- Carries the sensor socket of a transformer and leads two cables away from a live coil.
- Datum: an M5 thread in the middle of an upright earth bar's outer face. The bar is 25 mm wide; a second M5 thread is 15 higher. A trunking on the same face ends 11 below the datum.
- The coil's resin is 108 behind that face at its nearest. Metal must stay 90 from it.
- The socket sits beside the bar, toward the unit's rear, and faces outward. It has an M16 thread, a 20 mm flange behind the panel and a nut 19 across flats in front.
- Two cables, 6.3 and 5.8 thick, are gripped by their jackets at least 100 out from the bar, so that no pull reaches the socket. Their clips are 10 wide; each M4 screw is 10 from its cable's axis.
- The socket's shell is earthed through the bar.
- 600 a year, indoors.

One angle does both jobs: a panel flat on the bar for the socket, and an arm standing outward for the cables. It is laser-cut from 3 mm S235 and bent once.

The panel lies on the bar's outer face, so it keeps the full 108 from the coil. It is 48 high and starts 8 below the lower screw, 3 clear of the trunking. The socket's 16.2 hole is 30 from the bar's middle: its flange clears the bar by 7.5, and the nut's corners end 4 before the bend.

The arm reaches 120 out. Two M4 threads at 112 hold the clips, one above the other, with the screws on the outer sides so that the cables lie between them. Three millimetres gives an M4 screw four turns of thread.

The 5.5 holes take the M5 screws. Free corners are rounded at 4. Zinc plating keeps the seat on the bar conductive.

The part in build123d (millimetres):

```python
"""Socket bracket. Its panel lies on z = 0, and x is upright; the origin is 16 above the datum.

PANEL_Z, PANEL_BOLT_Z and SOCKET_Z are heights above the floor.
"""

from build123d import *

BOND_W = 25
CLIP_REACH = 10
PANEL_Z, PANEL_H, PANEL_T, PANEL_BEND, PANEL_R = 867, 48, 3, 3, 4
PANEL_BOLT_Z = (851, 866)
PANEL_REACH = 48
ARM_L = 120
JACKET_CLIP_OFF = 112
JACKET_CLIP_Z = 6
SOCKET_X, SOCKET_Z, SOCKET_HOLE = 30, PANEL_Z + JACKET_CLIP_Z, 16.2  # panel socket M12 A, IEC 61076-2-101, fitted from the rear
M5_HOLE = 5.5
PAN_THREAD = 4


def front_face(x, y, z):
    """A seat on a face that looks forward."""
    return Location((x, y, z), (90, 0, 0))


def bent_bar(points, radius, width, thickness, cover=0):
    """Flat bar along a centre line of (y, z) points; radius is the inside one, and cover a sleeve's wall."""
    with BuildPart() as bar:
        with BuildLine(Plane.YZ) as path:
            FilletPolyline(*points, radius=radius + thickness / 2)
        start, second = (Vector(0, *point) for point in points[:2])
        with BuildSketch(Plane(start, x_dir=(1, 0, 0), z_dir=second - start)):
            Rectangle(width + 2 * cover, thickness + 2 * cover)
        sweep(path=path.wire())
    return bar.part


ARM_TAPS = [(side * (JACKET_CLIP_Z + CLIP_REACH), PANEL_REACH, JACKET_CLIP_OFF) for side in (1, -1)]


def socket_bracket_path():
    """Across the bonding bar's outer face (origin) to the rear, then outward."""
    middle = PANEL_T / 2
    return [(-BOND_W / 2, middle), (PANEL_REACH + middle, middle), (PANEL_REACH + middle, ARM_L)]


with BuildPart() as bracket:
    add(bent_bar(socket_bracket_path(), PANEL_BEND, PANEL_H, PANEL_T))
    fillet(bracket.edges().filter_by(Axis.Z).group_by(Axis.Y)[0] + bracket.edges().filter_by(Axis.Y).group_by(Axis.Z)[-1], PANEL_R)
    with Locations([(z - PANEL_Z, 0) for z in PANEL_BOLT_Z]):
        Hole(M5_HOLE / 2)
    with Locations((SOCKET_Z - PANEL_Z, SOCKET_X)):
        Hole(SOCKET_HOLE / 2)
    with Locations([front_face(*place) for place in ARM_TAPS]):
        Hole(PAN_THREAD / 2, PANEL_T)

result = bracket.part
```
